Housing for a small air gripper, 5,000 a year, section within 25 × 11 mm. Datum: the piston's axis at the front face; y rearwards, x across, z up.

- Piston: 6 mm seal, 3.94 mm rod; the head moves from y 14.1–17.5 to 16.7–20.1, at 0.7 MPa.
- Rod seal, 1 mm cord, at y 9.9–11.2, then a 5.73 mm press-in ring to y 12.6.
- Two 2 mm levers on 2 × 6 mm pins at x ±5.25, y 2.2, reaching back to y 5.9 beside the rod.
- Finger guide on the front: its 18.3 × 6.5 × 2 mm skirt lies flush underneath, with M2 × 8 screws at x ±7.3, y 4.3. Dowels, 2 mm, at x ±2.4, z 3.
- Rear face, y 25.8: a 6.9 × 2.7 mm cap, then a 6.94 × 1 mm pilot; M2 screws at (x, z) = (7, 2.1) and (−7, −2.1).
- Customer: two M3 ports on one narrow side; two M3 threads 12 mm apart through the thickness.

The bore has to be light, hard and smooth for a seal, so I take a 6063-T6 extrusion, sawn, bored, milled and hard anodised. The section is 20 × 10 mm, with shallow label recesses that come with the profile.

The stepped bores, 7, 6.4, 6, 5.7 and 4 mm, all open to the rear, so one chucking keeps them in line. The rear port enters the 6.4 mm step, and a tapered lead-in follows, so the piston seal never crosses a port edge. The wall over the 7 mm recess is 1.3 mm at its thinnest and sees only 0.7 × 3.5/1.3 = 1.9 MPa.

The levers get a pocket 2.1 mm wide and 6.2 mm deep from the front. Its cheeks carry the pins on both sides, and the guide screws thread into both cheeks. The pin holes are blind and open under the skirt, which then keeps the pins in. The mounting threads at y 9.3 clear pocket and ports.

The part in build123d (millimetres):

```python
"""Body."""

from math import radians, tan
from build123d import *

WIDTH, HEIGHT, BODY_L = 20, 10, 25.8
LABEL_W, LABEL_DEPTH = 6, 0.2  # on both broad faces
MOUNT_PITCH, MOUNT_Y = 12, 9.3  # ISO metric M3 x 0.5, through
PORTS = [(13.7, 1.3), (21.4, -1.3)]  # (y, z) of the closing and the opening port, ISO metric M3 x 0.5
PORT_THREAD, PORT_DRILL, PASSAGE_D, PASSAGE_L = 4.5, 5.5, 1.2, 8
POCKET_L, POCKET_W, POCKET_DEPTH, POCKET_R = 18, 2.1, 6.2, 0.9  # room for the levers
BORE, BORE_FLOOR, ROD_BORE = 6, 12.6, 4
MOUTH_D, MOUTH_Y, MOUTH_LEAD = 6.4, 20.5, 0.7  # the piston seal passes the rear port here untouched, then meets its lead-in
SEAT_D, SEAT_FLOOR = 5.7, 9.9  # seat of the rod seal and its holder
RECESS_D, CAP_L, PILOT_L = 7, 2.7, 1  # rear recess, for the cap and the boss's pilot
CAP_Y = BODY_L - PILOT_L - CAP_L
CAP_FLOAT = 0.15  # air and piston keep the cap on the pilot, so the plate always seats on the body
LEAD_R, LEAD_L = 0.15, 0.3  # lead-in for seals and press fits
M3, M2, M1_6 = 3, 2, 1.6
PITCH = {M3: 0.5, M2: 0.4, M1_6: 0.35}
DRILL_POINT = 140
PIN_D = 2
SLIP_D = 2.01
PIN_L = 6
PIN_DRILL, REAM_SHORT = 1.8, 0.5  # the step that a reamer leaves in a blind hole stops the pin
SKIRT_W, SKIRT_L, SKIRT_T, SKIRT_R, SKIRT_GAP = 18.3, 6.5, 2, 1.3, 0.05  # let into the body's underside and cross-screwed
SKIRT_Z = SKIRT_T - HEIGHT / 2
ROOT_R, NOTCH_L, NOTCH_W, NOTCH_DEPTH = 0.4, 18.8, 1.6, 0.5  # the skirt's root, and the room for it in the body
NOTCH_Z = SKIRT_Z - ROOT_R / 2
SKIRT_SCREW_X = 7.3
SKIRT_SCREW_Y = 4.3
SKIRT_THREAD = 8.7
SKIRT_DRILL = 9.3
DOWEL_X = 2.4
DOWEL_Z = 3
DOWEL_OUT = 0.9
DOWEL_SEAT = PIN_L - DOWEL_OUT
FINGER = 4
OPEN_GAP = 12
TRAVEL = 2
FOOT_L = 7.5
FOOT_X = OPEN_GAP / 2 + FINGER - FOOT_L / 2
PIVOT_X, PIVOT_Y = FOOT_X - TRAVEL / 2, 2.2
SHAFT_HOLE = 8.3  # the shafts slip in and the skirt keeps them; a magnet draws them for service
BOSS_SCREWS = [(7, 2.1), (-7, -2.1)]  # (x, z), on the diagonal that misses the port
BOSS_THREAD = 5
BOSS_DRILL = 6.2
BELOW = (Align.CENTER, Align.CENTER, Align.MAX)
SIDES = (1, -1)


def facing(way, points):
    """Places on a face whose outward normal is way."""
    return Locations(*[Plane(point, z_dir=way) for point in points])


def point_length(d):
    return d / 2 / tan(radians(DRILL_POINT / 2))


def flat_hole(d, depth):
    Cylinder(d / 2, depth, align=BELOW, mode=Mode.SUBTRACT)


def drilled_hole(d, depth):
    flat_hole(d, depth)
    with Locations((0, 0, -depth)):
        Cone(0, d / 2, point_length(d), align=BELOW, mode=Mode.SUBTRACT)


def tapped_hole(d, thread, depth, core=drilled_hole):
    core(d - PITCH[d], depth)
    flat_hole(d, thread)


def reamed_hole(d, depth):
    drilled_hole(PIN_DRILL, depth + REAM_SHORT)
    flat_hole(d, depth)


def turned(profile, mode=Mode.ADD):
    """Revolves (radius, y) points about the y axis."""
    revolve(Face(Wire.make_polygon(profile)), Axis.Y, mode=mode)


def skirt_outline(gap=0):
    with BuildSketch() as outline:
        Rectangle(SKIRT_W + 2 * gap, SKIRT_L + gap, align=(Align.CENTER, Align.MIN))
        fillet(outline.vertices().group_by(Axis.Y)[-1], SKIRT_R)
    return outline.sketch


BORE_PROFILE = [
    (RECESS_D / 2 + LEAD_R, BODY_L), (RECESS_D / 2, BODY_L - LEAD_L), (RECESS_D / 2, CAP_Y - CAP_FLOAT),
    (MOUTH_D / 2, CAP_Y - CAP_FLOAT), (MOUTH_D / 2, MOUTH_Y), (BORE / 2, MOUTH_Y - MOUTH_LEAD), (BORE / 2, BORE_FLOOR + LEAD_L),
    (SEAT_D / 2, BORE_FLOOR), (SEAT_D / 2, SEAT_FLOOR), (ROD_BORE / 2, SEAT_FLOOR)]

with BuildPart() as body:
    with BuildSketch(Plane.XZ):
        Rectangle(WIDTH, HEIGHT)
        with GridLocations(0, HEIGHT, 1, 2):
            Rectangle(LABEL_W, 2 * LABEL_DEPTH, mode=Mode.SUBTRACT)
    extrude(amount=-BODY_L)
    turned([(0, BODY_L), *BORE_PROFILE, (ROD_BORE / 2, 0), (0, 0)], Mode.SUBTRACT)
    with BuildSketch(Plane.XZ):
        RectangleRounded(POCKET_L, POCKET_W, POCKET_R)
    extrude(amount=-POCKET_DEPTH, mode=Mode.SUBTRACT)
    with BuildSketch(Plane.XY.offset(-HEIGHT / 2)):
        add(skirt_outline(SKIRT_GAP))
    extrude(amount=SKIRT_T, mode=Mode.SUBTRACT)
    with BuildSketch(Plane.XZ):
        with Locations((0, NOTCH_Z)):
            SlotOverall(NOTCH_L, NOTCH_W)
    extrude(amount=-NOTCH_DEPTH, mode=Mode.SUBTRACT)
    with facing((1, 0, 0), [(WIDTH / 2, y, z) for y, z in PORTS]):
        tapped_hole(M3, PORT_THREAD, PORT_DRILL)
        flat_hole(PASSAGE_D, PASSAGE_L)
    with facing((0, 0, -1), [(s * MOUNT_PITCH / 2, MOUNT_Y, -HEIGHT / 2) for s in SIDES]):
        flat_hole(M3, HEIGHT)
    with facing((0, 0, -1), [(s * PIVOT_X, PIVOT_Y, -HEIGHT / 2) for s in SIDES]):
        reamed_hole(SLIP_D, SHAFT_HOLE)
    with facing((0, 0, -1), [(s * SKIRT_SCREW_X, SKIRT_SCREW_Y, -HEIGHT / 2) for s in SIDES]):
        tapped_hole(M2, SKIRT_THREAD, SKIRT_DRILL, flat_hole)
    with facing((0, -1, 0), [(s * DOWEL_X, 0, DOWEL_Z) for s in SIDES]):
        reamed_hole(PIN_D, DOWEL_SEAT)
    with facing((0, 1, 0), [(x, BODY_L, z) for x, z in BOSS_SCREWS]):
        tapped_hole(M2, BOSS_THREAD, BOSS_DRILL)

result = body.part
```
